When a vacuum interrupter opens, metal vapour flies off its contacts. Design the screen that catches it before it reaches the ceramic.

The screen hangs in a copper washer between two ceramic tubes; its underside is the datum. The washer's neck has a 114.1 mm bore and is 7 mm high. The tubes' bore is 117 mm, widened to 118 mm from 15 mm below to 16 mm above datum. The screen should centre both tubes there at 800 °C, when the ceramic has grown 8 millionths per kelvin.

The contacts, 80 mm across, meet 8 mm below datum, and the upper one rises by up to 22 mm. Above it, from 48 mm when closed, rides a 71 mm hood. The screen floats electrically, so about half of a 185 kV impulse stands on each side. Keep 10 mm from live metal. We need 6,000 a year.

Vapour should freeze on it at once, so the screen needs a good conductor of heat with some mass: oxygen-free copper tube, 113 mm across with a 2 mm wall. At 150 mm long it reaches over 70 mm to each side of the seam.

The plain tube slips through the neck with 1.1 mm of play. Rolling then expands its middle to 114 mm, leaving 0.1 mm for braze filler, and raises a 117 mm bead on each side. The beads trap the neck between them. They also lie in the ceramics' seats with 1 mm of play, which copper's greater growth closes in the furnace.

A cut edge would concentrate the field, so both rims are curled inwards, 9 mm wide with 4 mm radii, and the edges end inside the curl. The wall stands 14.5 mm from the contacts and the rims 12 mm from the hood; half the impulse there averages 7.7 kV/mm.

CAD program (OpenSCAD, mm):

```openscad
// Vapour shield. z = 0 is its mid-height, 3.5 mm above the washer's underside.

$fn = 192;
ARC_STEP = 7.5;  // degrees a facet in the rounded corners

HOT_PLAY = 1;  // what copper outgrows the ceramic by in the furnace
TUBE_SEAT_D = 118;
REGISTER_D = TUBE_SEAT_D - HOT_PLAY;  // over the beads, which centre the tubes
VAPOUR_D = 113;
VAPOUR_L = 150;
VAPOUR_T = 2;
ROLL_W = 9;  // its rolled rims hide the cut edges from the field
ROLL_R = 4;
WAIST_D = 114;  // the two beads hold the washer's neck between them
WAIST_L = 9;
BEAD_W = 3;
BEAD_RAMP = 3.5;

// Rows of radius, height and corner radius
VAPOUR_HALF = [
    [WAIST_D / 2, WAIST_L / 2, ROLL_R],
    [REGISTER_D / 2, WAIST_L / 2 + BEAD_RAMP, ROLL_R],
    [REGISTER_D / 2, WAIST_L / 2 + BEAD_RAMP + BEAD_W, ROLL_R],
    [VAPOUR_D / 2, WAIST_L / 2 + 2 * BEAD_RAMP + BEAD_W, ROLL_R],
    [VAPOUR_D / 2, VAPOUR_L / 2, ROLL_R],
    [VAPOUR_D / 2 - ROLL_W, VAPOUR_L / 2, ROLL_R],
    [VAPOUR_D / 2 - ROLL_W, VAPOUR_L / 2 - ROLL_W, ROLL_R],
    [VAPOUR_D / 2 - ROLL_R, VAPOUR_L / 2 - ROLL_W, 0]
];
VAPOUR_SHIELD = concat(
    [for (i = [len(VAPOUR_HALF) - 1 : -1 : 0])
        let (row = VAPOUR_HALF[i]) [row[0], -row[1], row[2]]],
    VAPOUR_HALF
);

function heading(a, b) = atan2(b[1] - a[1], b[0] - a[0]);
function left(angle) = [-sin(angle), cos(angle)];
function point(row) = [row[0], row[1]];

// The rounded corner at b, on a line shifted to the left by shift
function corner(a, b, c, shift) =
    let (
        start = heading(a, b),
        change = heading(b, c) - start,
        turn = atan2(sin(change), cos(change)),
        side = sign(turn),
        r = b[2],
        centre = point(b) - r * tan(abs(turn) / 2) * [cos(start), sin(start)]
            + side * r * left(start),
        steps = ceil(abs(turn) / ARC_STEP)
    )
    [for (i = [0 : steps])
        centre - (side * r - shift) * left(start + turn * i / steps)];

// A line through the rows, rounded where a row has a radius, shifted to the left
function outline(rows, shift = 0) =
    let (n = len(rows))
    concat(
        [point(rows[0]) + shift * left(heading(rows[0], rows[1]))],
        [for (i = [1 : n - 2])
            each corner(rows[i - 1], rows[i], rows[i + 1], shift)],
        [point(rows[n - 1]) + shift * left(heading(rows[n - 2], rows[n - 1]))]
    );

function reversed(points) = [for (i = [len(points) - 1 : -1 : 0]) points[i]];

module ring(rows, thickness) {
    rotate_extrude()
        polygon(concat(outline(rows), reversed(outline(rows, thickness))));
}

ring(VAPOUR_SHIELD, VAPOUR_T);
```
